- Closes the hollow front beam of a spraying drone from below; 20,000 a year.
- Datum: aircraft centre, x left, y back, z = 0 at the beam's middle rim. Rim at x = ±62: y -248 to -140, z 0; ±156: -242 to -140, z 11; ±196: -245 to -152, z 16; ±240: -249 to -180, z 20.
- Rails below: tops at z = -2, x = ±123 to ±153.
- M5 bolts pass at (±138, -210), (±138, -156), (±24.5, -230); M4 at (±68, -176), (±110, -152) for a hanging equipment plate.
- Circuit board above: holes at (±52, -173 ±19), underside at z = 6.
- Cables pass through 24 mm bushings at (±138, -180), a 16 mm grommet at (82, -155), and at x = ±20 to ±70, y = -222 to -204.
- Arms leave at (±184, -201), z = 34, 20 degrees forward. They swing back about upright pins at (±207, -178), whose lower ends, with M6 lock nuts, reach down through the floor to z = -2.
- Each arm brings 90 N m into the closed beam. Rain and spray.

The floor has to follow a rim that climbs 20 mm, carry a board and pass many bolts and cables. Die-casting in A380 gives all that in one piece at this volume; flat sheet would need added spacers and a separate upturned edge.

- The shell is 2 mm thick. Its middle is flat and lies directly on the rails, so the bolts clamp metal on metal. Outboard it becomes a shallow dish that meets the rising rim. It closes the beam's section against the arms' moment only between the outermost bolts, at x = ±138. From there to the arms at x = ±184 nothing ties it to the rim, and the beam has to carry the moment alone. Before the die is made, the floor must get two more screw holes just inboard of each arm, one near the front edge and one near the back, and the beam must get bosses for them. The model still lacks these screw holes.
- It is cut away round each hinge, on the side to which the arm swings.
- Bolt holes and cable ways are cored with 3 degrees of draft, so they need no drilling.
- A 15 mm hole under each hinge pin clears its nut. Without draft these two holes would grip their cores, so they have the same 3 degrees and widen upward from 15 mm to 15.2 mm across.
- Four 7 mm bosses stand 6 mm high under the board. Only these are drilled and tapped, M3.
- The gate sits on a 48 mm wide land at the straight back edge, where it trims off flush.
- Paint protects the casting from spray.

The part in FreeCAD (millimetres):

```python
"""Front floor."""

from math import cos, radians, sin, tan

import FreeCAD as App
import Part
from FreeCAD import Vector

DRAFT = 1
BOTH = (1, -1)
SWEEP = 20
RISE = 1.2
SHOULDER_X, SHOULDER_Y = 184, 201  # where the arms leave the beams
FRONT_Z = 578
PIVOT = 30
ROOT_BACK = -14
ROOT_HALF = 25
SHEET = 2
RAIL_X = 138
RAIL_H = 40
RAIL_Z = 522
RAIL_TOP = RAIL_Z + RAIL_H / 2
FRONT_RIM = RAIL_TOP + SHEET
SHUT_DRAFT = 3.5
# x, face, belly edge, back, belly, seam
WING = [(62, -248, -245, -140, RAIL_TOP, FRONT_RIM),
        (156, -242, -228, -140, RAIL_TOP, 555),
        (196, -245, -233, -152, 548, 560),
        (240, -249, -242, -180, 549.8, 564)]
FLOOR_GATE = 46
FAIRING_END, FAIRING_WINDOW, PIN_WAY = 35.5, 26.1, 15  # along the hinge; half the opening for the knuckle; hole over the pin
FRONT_BOLTS = (-210, -156)
RAIL_WAY = -180
RAIL_WAY_D = 24
SEAT_RIB = 24.5
NOSE_BOLTS = [(SEAT_RIB, -230)]
FLANGE_BOLTS = [(side * x, y) for side in BOTH for x, y in ((68, -176), (110, -152))]
NOSE_WINDOW, SPRAY_WAY = (20, 70, -222, -204), (82, -155)  # cable ways in the front floor
STANDOFF = 8
DISTRIBUTION_BOARD = (52, 19)
FRONT_BOARD_Y = -173
ARM = FRONT_Z - FRONT_RIM
UP = Vector(0, 0, 1)
DOWN = Vector(0, 0, -1)


def lean(height, angle=DRAFT):
    return height * tan(radians(angle))


def radial(radius, angle, x=0, y=0):
    return x + radius * cos(radians(angle)), y + radius * sin(radians(angle))


def corners(x, y):
    return [(a * x, b * y) for a in BOTH for b in BOTH]


def both_sides(points):
    return [*points, *[(-x, y) for x, y in reversed(points)]]


def inset(points, by):
    """The corners of a polygon whose sides have moved inward."""
    ring = [Vector(x, y, 0) for x, y in points]
    hand = 1 if sum(a.cross(b).z for a, b in zip(ring, ring[1:] + ring[:1])) > 0 else -1
    normals = [Vector(0, 0, hand).cross(b - a).normalize() for a, b in zip(ring, ring[1:] + ring[:1])]
    moved = [p + (m + n) * (by / (1 + m.dot(n))) for p, m, n in zip(ring, normals[-1:] + normals, normals)]
    return [(p.x, p.y) for p in moved]


def figure(z, points):
    """The corners of a polygon at height z."""
    return [Vector(x, y, z) for x, y in points]


def pane(z, x0, x1, y0, y1, r):
    """A rectangle with rounded corners."""
    centres = [(x1 - r, y1 - r, 0), (x0 + r, y1 - r, 90), (x0 + r, y0 + r, 180), (x1 - r, y0 + r, 270)]
    edges = []
    for (x, y, angle), (next_x, next_y, next_angle) in zip(centres, centres[1:] + centres[:1]):
        edges.append(Part.makeCircle(r, Vector(x, y, z), UP, angle, angle + 90))
        edges.append(Part.makeLine(Vector(*radial(r, angle + 90, x, y), z), Vector(*radial(r, next_angle, next_x, next_y), z)))
    return Part.Wire(edges)


def polygon_face(points):
    return Part.Face(Part.makePolygon([*points, points[0]]))


def ruled_solid(sections):
    """A solid through polygons, with flat faces wherever four corners lie in a plane."""
    faces = [polygon_face(sections[0]), polygon_face(sections[-1])]
    for near, far in zip(sections, sections[1:]):
        for a, b, c, d in zip(near, near[1:] + near[:1], far[1:] + far[:1], far):
            if abs((b - a).cross(d - a).dot(c - a)) < 1e-6:
                faces.append(polygon_face([a, b, c, d]))
            else:
                faces += Part.makeRuledSurface(Part.makeLine(a, b), Part.makeLine(d, c)).Faces
    return Part.makeSolid(Part.makeShell(faces))


def wing_skin(depth):
    """The floor of the front beam, so many walls under the outside."""
    sections = []
    wall = depth * SHEET
    for x, face, belly_edge, back, belly, seam in [(-x, *rest) for x, *rest in WING[::-1]] + WING:
        low, chine = belly + wall, seam - 1 + 0.42 * wall
        outline = [(face + wall - lean(2, 4), seam + 1), (face + wall, chine), (belly_edge + 0.42 * wall, low),
                   (back - (seam - belly) / 2 - 0.6 * wall, low), (back - wall, chine), (back - wall + lean(2, 4), seam + 1)]
        sections.append([Vector(x, y, max(z, low + (0 if k in (2, 3) else 0.3)) - FRONT_RIM - (1 if k in (0, 5) and not depth else 0))
                         for k, (y, z) in enumerate(outline)])
    return ruled_solid(sections)


def at_shoulder(side, points):
    """Points of a side hinge, seen from above."""
    spots = [radial(y, SWEEP - 90, *radial(x - ROOT_BACK, SWEEP, SHOULDER_X, SHOULDER_Y)) for x, y in points]
    return [(side * x, -y) for x, y in spots]


def fairing_end(side):
    """Ends the skin at the lock sleeve, and along the root's cheek."""
    seam = WING[-1][5] - FRONT_RIM
    beyond = at_shoulder(side, [(FAIRING_END, -60), (FAIRING_END, 19), (-2, 19 + FAIRING_END), (-2, 90), (90, 90), (90, -60)])
    return ruled_solid([figure(seam - z, inset(beyond, -lean(z, SHUT_DRAFT))) for z in (-12, 70)])


def knuckle_window(side):
    """The fairing is open on the side to which the arm folds."""
    sections = []
    for z in (-FAIRING_WINDOW, 40):
        x = ROOT_BACK + 0.55 - lean(z, SHUT_DRAFT)
        less = lean(FAIRING_WINDOW - z, SHUT_DRAFT)
        sections.append(figure(ARM + z, at_shoulder(side, [(x, 4 + less), (44 - less, 4 + less), (44 - less, 80 - less), (x, 80 - less)])))
    return ruled_solid(sections)


def pin_way(side):
    """The hole is PIN_WAY across at the underside, 20.5 up, and widens upward."""
    depth = 24
    (x, y), = at_shoulder(side, [(lean(ROOT_HALF + 3, RISE), PIVOT)])
    r = PIN_WAY / 2 - lean(20.5, 3)
    return Part.makeCone(r, r + lean(depth, 3), depth, Vector(x, y, ARM - 50), UP)


FRONT_COLUMNS = both_sides([*[(RAIL_X, y) for y in FRONT_BOLTS], *NOSE_BOLTS])
NOSE_WINDOWS = [(*sorted(side * x for x in NOSE_WINDOW[:2]), *NOSE_WINDOW[2:]) for side in BOTH]
FRONT_FLOOR_HOLES = [(5.6, FRONT_COLUMNS), (4.6, FLANGE_BOLTS), (RAIL_WAY_D, both_sides([(RAIL_X, RAIL_WAY)])), (16, [SPRAY_WAY])]
HUB_BOSSES = [(x, FRONT_BOARD_Y + y) for x, y in corners(*DISTRIBUTION_BOARD)]

floor = wing_skin(0).cut(wing_skin(1)).removeSplitter()
for way in (fairing_end, knuckle_window, pin_way):
    for side in BOTH:
        floor = floor.cut(way(side))

# A square land on the rim, at which the gate is cut off flush
land = Part.makeBox(FLOOR_GATE + 2, 1.7, 1.9, Vector(-(FLOOR_GATE + 2) / 2, WING[0][3] - 1.5, -1.9))
floor = floor.fuse(land).removeSplitter()

for d, places in FRONT_FLOOR_HOLES:
    for x, y in places:
        floor = floor.cut(Part.makeCone(d / 2 + lean(SHEET, 3), d / 2, SHEET, Vector(x, y, 0), DOWN))

for x0, x1, y0, y1 in NOSE_WINDOWS:
    less = lean(SHEET, 3)
    floor = floor.cut(Part.makeLoft([pane(0, x0, x1, y0, y1, 6),
                                     pane(-SHEET, x0 + less, x1 - less, y0 + less, y1 - less, 6 - less)], True, True))

for x, y in HUB_BOSSES:
    height = STANDOFF - SHEET
    floor = floor.fuse(Part.makeCone(3.5, 3.5 - lean(height, 3), height, Vector(x, y, 0)))
    floor = floor.cut(Part.makeCylinder(1.5, STANDOFF, Vector(x, y, -SHEET)))

result = floor.removeSplitter()
Part.show(result)
```
